Four equal rails form the top frame of a pallet cart, 966 mm square outside and 40 mm high, that carries 300 kg. From the middle of a side, a vertical M8 screw passes through the rail's centre line at ±443 mm into a leg below, whose inner edge is at ±423 mm at most, and two cross rails may meet the inner face at ±130 mm and bring up to 736 N each; plates on top, brackets inside and fittings beneath are held by nuts for an 8 mm slot. The outer face is what people brush against, so it should be smooth. Yearly need: 600.

Slots on three faces and a smooth fourth is a section that can be bought: 40 by 40 mm aluminium profile, slot 8, closed on one side. It only needs sawing and drilling.

Both ends are mitred at 45°, so four identical rails close the square without open ends at the corners. The closed face is the long one, 966 mm, and lies outside; the slots face up, down and inward.

Strength is checked with all the load coming through the cross rails. The legs' inner edges are 423 mm from the middle, so 736 N × (423 − 130) mm = 216 N m. The section's modulus is about 5,500 mm³, which makes 39 N/mm².

The two 9 mm holes run straight through from top to bottom for the M8 screws. They lie 20 mm from the mitre along the centre line, over the legs and outside the part of the rail that bends.

CAD program (build123d, mm):

```python
"""Frame rail, drawn along z from its middle; +y is up in the cart, and -x is the outer face."""

import math
from build123d import *

UP = (0, 0, 1)
RIGHT = (1, 0, 0)
BACK = (0, 1, 0)
FORE = (0, -1, 0)
SIDES = (1, -1)
LOW = (Align.CENTER, Align.CENTER, Align.MIN)
CLEAR = {3: 3.4, 4: 4.5, 5: 5.5, 6: 6.6, 8: 9}
POINT = math.tan(math.radians(31)) / 2  # a 118 degree drill's point, per mm of diameter
CART_SIDE = 966
PROFILE = 40
SLOT_W, SLOT_LIP, SLOT_DEEP, SLOT_WIDE, PORT = 8.2, 4.5, 12.2, 20, 6.8  # 40 series profile, slot 8
RAIL_AT = (CART_SIDE - PROFILE) / 2
LEG_SCREW = PROFILE  # from the end of the long face to the screw that goes down into the leg


def at(x, y, z, way=UP, along=None):
    """A place whose z points along way."""
    return Location(Plane((x, y, z), x_dir=along or (BACK if abs(way[0]) > 0.5 else RIGHT), z_dir=way))


def outline(plane, corners):
    """A closed outline through (u, v) or (u, v, corner radius)."""
    with BuildSketch(plane) as sketch:
        with BuildLine():
            Polyline(*[c[:2] for c in corners], close=True)
        make_face()
        for corner in corners:
            if len(corner) > 2:
                fillet(sketch.vertices().sort_by_distance(Vector(corner[:2]))[0], corner[2])
    return sketch.sketch


def drill(places, way, d, depth, point=False):
    """Holes from the places along way, in the part being built."""
    with Locations(*[at(*p, way) for p in places]):
        Cylinder(d / 2, depth, align=LOW, mode=Mode.SUBTRACT)
    if point:
        with Locations(*[at(*p, way) * Pos(0, 0, depth) for p in places]):
            Cone(d / 2, 0, POINT * d, align=LOW, mode=Mode.SUBTRACT)


def t_slot(grow=0):
    """The slot's outline, open toward +y, with the profile's face at y = 0."""
    half = [(SLOT_W / 2, 0), (SLOT_W / 2, -SLOT_LIP), (SLOT_WIDE / 2, -SLOT_LIP), (SLOT_WIDE / 2, -8), (SLOT_WIDE / 2 + 8 - SLOT_DEEP, -SLOT_DEEP)]
    if grow:
        half = [(SLOT_WIDE / 2 + grow, 0), (SLOT_WIDE / 2 + grow, -8 - grow / 2), (half[-1][0] + grow / 2, -SLOT_DEEP - grow)]
    return outline(Plane.XY, [*half, *((-x, y) for x, y in half[::-1])])


def rail_section():
    """Closed on its -x face."""
    slot = t_slot()
    with BuildSketch() as section:
        RectangleRounded(PROFILE, PROFILE, 3)
        with Locations(*[Rot(0, 0, turn) * Pos(0, PROFILE / 2) for turn in (0, 180, 270)]):
            add(slot, mode=Mode.SUBTRACT)
        with GridLocations(PROFILE - 10, PROFILE - 10, 2, 2):
            RectangleRounded(6, 6, 1, mode=Mode.SUBTRACT)
        Circle(PORT / 2, mode=Mode.SUBTRACT)
    return section.sketch


RAIL_HOLES = [(0, PROFILE / 2, s * (CART_SIDE / 2 - LEG_SCREW)) for s in SIDES]

section = rail_section()
with BuildPart() as rail:
    extrude(section, CART_SIDE / 2, both=True)
    for s in SIDES:  # mitres
        split(bisect_by=Plane((0, 0, s * RAIL_AT), z_dir=(1, 0, s)), keep=Keep.BOTTOM)
    drill(RAIL_HOLES, FORE, CLEAR[8], PROFILE)

result = rail.part
```
